- Closes the top of a drill mast and carries the upper bearing of its feed screw.
- Datum: the screw's axis and the mast's top edge; the drill is on the −x side.
- Mast: a steel tube with a milled socket, 52 mm (x) by 72 mm (y), 6 mm corner radii, 36 mm deep. Both y walls have 6.6 mm holes at x ±13, 26 mm down. Tips of M4 rail screws stand 0.8 mm into the socket on the −x side, at y ±24, 27.5 mm down.
- Bearing: 15 × 35 × 16 mm, flush with the top. The screw below it is 20 mm thick.
- A plate on top, with a 30 mm hole, holds the bearing down. Its 6.6 mm holes form a 32 × 54 mm rectangle.
- A buffer ring, 36 mm outside and 24 mm inside, is bonded underneath.
- Thrust: 1 kN in work, 4 kN peak, both ways.
- 10 a year.

The bearing sets the screw's line, so this is a solid block that fits the socket closely: 51.94 × 71.94 mm, 0.03 mm of play a side. It is milled from 6061.

It is 35 mm long. The top 16 mm is the bearing's seat, bored to 34.99 mm for a light press. Below it a 24 mm bore clears the screw by 2 mm a side and leaves a 5.5 mm shoulder. Downward thrust lands on that shoulder, and upward thrust on the plate above. The lower face is broad enough for the buffer.

Two M6 threads in each side take screws through the mast's walls. At 4 kN each of the four carries 1 kN, about 50 MPa. Four more M6 threads in the top hold the plate, and end above the cross holes.

The two corners on the drill's side are cut back, since the tips of the rail screws would otherwise stop the block from going in.

The part in OpenSCAD (millimetres):

```openscad
// Mast head.

$fn = 96;
eps = 0.01;

PITCH = 1;  // M6
LEAD_IN = 0.8;
MAST_Z = [590, 1485];
// milled in each end of the tube, true to the rail seat, for the screw's bearing blocks
SOCKET = [52, 72];
SOCKET_R = 6;
HEAD_L = 35;
HEAD_BORE = 24;
HEAD_SCREWS = [32, 54];
CROSS_SCREW_X = [-13, 13];
CROSS_SCREW_Z = [612, 1459];
GUIDE_Y = 24;
HEAD_BEARING = [15, 35, 16];

FIT = 0.02;
HEAD_SEAT = HEAD_BEARING[1] - FIT / 2;
PLUG = [for (size = SOCKET) size - 0.06];

function heading(a, b) = (b - a) / norm(b - a);

// The centre of the arc that rounds corner b between a and c.
function arc_centre(a, b, c, r) =
    let (u = heading(b, a), v = heading(b, c))
    b + (u + v) * r / abs(u.x * v.y - u.y * v.x);

// A convex outline through the points; the third number rounds that corner.
module outline(points) {
    n = len(points);
    xy = [for (p = points) [p.x, p.y]];
    hull()
        for (i = [0 : n - 1])
            translate(arc_centre(xy[(i + n - 1) % n], xy[i], xy[(i + 1) % n], points[i].z))
                circle(points[i].z);
}

// A blind thread that opens toward +z, drilled three pitches deeper.
module tapped(d, depth) {
    core = (d - PITCH) / 2;
    drilled = depth + 3 * PITCH;
    rotate_extrude()
        polygon([
            [0, eps], [d / 2, eps], [d / 2, -depth], [core, -depth],
            [core, -drilled], [0, -drilled - 0.6 * core]
        ]);
}

// A bore with a lead-in that opens toward +z.
module bore_seat(d, depth) {
    rotate_extrude()
        polygon([
            [0, eps], [d / 2 + LEAD_IN, eps], [d / 2 + LEAD_IN, 0],
            [d / 2, -LEAD_IN], [d / 2, -depth], [0, -depth]
        ]);
}

// The front corners are cut back for the tips of the rail screws.
module plug_outline() {
    x = PLUG[0] / 2;
    y = PLUG[1] / 2;
    edge = [[x, y, SOCKET_R + 1], [4 - x, y, SOCKET_R], [-x, GUIDE_Y - 7, SOCKET_R]];
    outline(concat(edge, [for (i = [2 : -1 : 0]) [edge[i].x, -edge[i].y, edge[i].z]]));
}

// The part of an end block that stands in the mast tube.
module mast_plug(z0, z1, screw_z) {
    difference() {
        translate([0, 0, z0])
            linear_extrude(z1 - z0)
                plug_outline();
        for (side = [-1, 1], x = CROSS_SCREW_X)
            translate([x, side * PLUG[1] / 2, screw_z])
                rotate([-90 * side, 0, 0])
                    tapped(6, 14);
    }
}

module mast_head() {
    difference() {
        mast_plug(-HEAD_L, 0, CROSS_SCREW_Z[1] - MAST_Z[1]);
        translate([0, 0, -HEAD_L - eps])
            cylinder(d = HEAD_BORE, h = HEAD_L + 2 * eps);
        bore_seat(HEAD_SEAT, HEAD_BEARING[2]);
        for (a = [-1, 1], b = [-1, 1])
            translate([a * HEAD_SCREWS[0] / 2, b * HEAD_SCREWS[1] / 2, 0])
                tapped(6, 15);
    }
}

mast_head();
```
